Cranking a large water valve shut by hand takes 744 turns, so the handwheel has a grip that revolves on a fixed spindle and stays still in the palm.

- Spindle: stainless steel, 9.8 mm across and 76.3 mm long, standing on a 14 mm collar.
- End: a washer of 12 × 1.6 mm, held on the spindle by a screw whose head is 10.5 mm across and 3.3 mm high. The hand shouldn't rub on them.
- The grip must turn freely with the end screw fully tight, and without regular greasing.
- Hand force: 91 N in normal use, 159 N at most.
- It lives in a damp chamber that sometimes floods, and is used with wet gloves.
- 400 grips a year.

Acetal runs on stainless steel without grease and takes up little water, so the grip needs no separate bushes. Its 10 mm bore has 0.2 mm of play on the spindle. Even 159 N presses with only 159 / (9.8 × 75.7) = 0.2 MPa.

The grip is 80 mm long, about a hand's breadth, and 22 mm thick, narrowing to 18 mm at the wheel. Both ends are rounded.

A recess in the outer end, 13 mm across and 4.3 mm deep, takes the washer and most of the screw's head, which stands out by 1.2 mm at most. The recess leaves 75.7 mm of grip between collar and washer on a 76.3 mm spindle. The screw can therefore be tightened hard on the spindle, and the grip still has 0.6 mm of end play.

It is turned from bar. The shape is simple, and 400 a year wouldn't pay for an injection mould.

The model, in CadQuery:

```python
"""Grip."""

import cadquery as cq

GRIP_L = 80
GRIP_BORE = 10
GRIP_RECESS = (13, 4.3)

# half section of (radius, along) points
outline = (
    cq.Sketch()
    .polygon(
        [
            (GRIP_BORE / 2, 0),
            (9, 0),
            (11, 24),
            (11, GRIP_L),
            (GRIP_BORE / 2, GRIP_L),
            (GRIP_BORE / 2, 0),
        ]
    )
    .vertices(cq.selectors.NearestToPointSelector((9, 0, 0)))
    .fillet(2)
    .reset()
    .vertices(cq.selectors.NearestToPointSelector((11, 24, 0)))
    .fillet(30)
    .reset()
    .vertices(cq.selectors.NearestToPointSelector((11, GRIP_L, 0)))
    .fillet(3)
    .reset()
)

grip = (
    cq.Workplane("XZ")
    .placeSketch(outline)
    .revolve(360, (0, 0, 0), (0, 1, 0))
    .faces(">Z")
    .workplane(origin=(0, 0, GRIP_L))
    .hole(*GRIP_RECESS)
)

result = grip
```
